Design the support that carries the steering servo of a small outdoor robot; 30 are needed a year. It hangs on the front face of a vertical, weldable aluminium wall. Take that face and the robot's centreline as datum. The servo's output points down, 30 mm ahead of the wall on the centreline. Its case is 65 × 30 mm, centred 12 mm to the right of the output, and reaches 10 mm below its mounting ears. The ears rest at 151 mm above the ground and have four M3 threads on a 74 × 17 mm rectangle about the case's centre.

A plate at 216 mm closes the space above, and the steering crank and its screws swing below 138 mm, from 12 mm ahead of the wall onward. A kick on a wheel brings 7 N m about the output, and 175 N sideways at 120 mm above the ground.

The servo needs a flat seat at right angles to the wall, which one bend gives. I use 3.04 mm 5052-H32, laser-cut and folded: it takes the bend and welds to the wall.

The shelf is 86 mm wide and ends 52 mm ahead of the wall. Its window is 66 × 31 mm, so the case drops in with 0.5 mm all round and 10 mm of sheet remains at each end for the ears. Four 3.4 mm holes let the screws come up from below into the ears.

The leg turns down, with 24 mm of flat against the wall for the weld, and leaves the space above free for lowering the servo. The sideways kick acts 31 mm below the seat and twists the shelf with 5.4 N m. That puts 5400 / 74 = 73 N on each strip beside the window, 16 mm from its root: 73 × 16 / 15.4 = 76 MPa, against a yield near 190 away from the weld.

The model, in CadQuery:

```python
"""Servo shelf. x = 0 is the robot's centreline and z = 0 the ground; +y points ahead, and the wall's front face is y = 72."""

import cadquery as cq

THIN, SHEET, PLATE = 2.28, 3.04, 4.76  # stock sheet
BEND_R = {THIN: 2.5, SHEET: 4, PLATE: 6}
CLEAR = {3: 3.4, 4: 4.5, 5: 5.5, 6: 6.6}  # ISO 273, medium
AXLE_Y = 190
STEER_ARM = (-5, -48)
CRANK_L = 40
TIE_Y = AXLE_Y + STEER_ARM[1]
SERVO_Y = TIE_Y - CRANK_L
SHELF_Z = 151
SERVO_CASE = (65, 30, 48)
SERVO_OFFSET = 12
SERVO_HOLES = (74, 17)
TUB_Y = (-76, 72)


def make_servo_shelf():
    long, wide, _ = SERVO_CASE
    wall = TUB_Y[1]
    start = wall + SHEET + BEND_R[SHEET]
    front = SERVO_Y + 22
    bend_z = SHELF_Z - SHEET - BEND_R[SHEET]

    # bent sheet, drawn from the side
    shelf = (
        cq.Workplane("YZ", origin=(SERVO_OFFSET, 0, 0))
        .moveTo(front, SHELF_Z)
        .lineTo(start, SHELF_Z)
        .tangentArcPoint((wall, bend_z), relative=False)
        .line(0, -24)
        .line(SHEET, 0)
        .lineTo(wall + SHEET, bend_z)
        .tangentArcPoint((start, SHELF_Z - SHEET), relative=False)
        .lineTo(front, SHELF_Z - SHEET)
        .close()
        .extrude(43, both=True)
    )

    # servo opening and its screw holes
    opening = cq.Sketch().rect(long + 1, wide + 1).vertices().fillet(1.5)
    return (
        shelf.copyWorkplane(cq.Workplane("XY", origin=(SERVO_OFFSET, SERVO_Y, SHELF_Z)))
        .placeSketch(opening)
        .cutBlind(-SHEET)
        .rarray(*SERVO_HOLES, 2, 2)
        .hole(CLEAR[3], SHEET)
    )


result = make_servo_shelf()
```
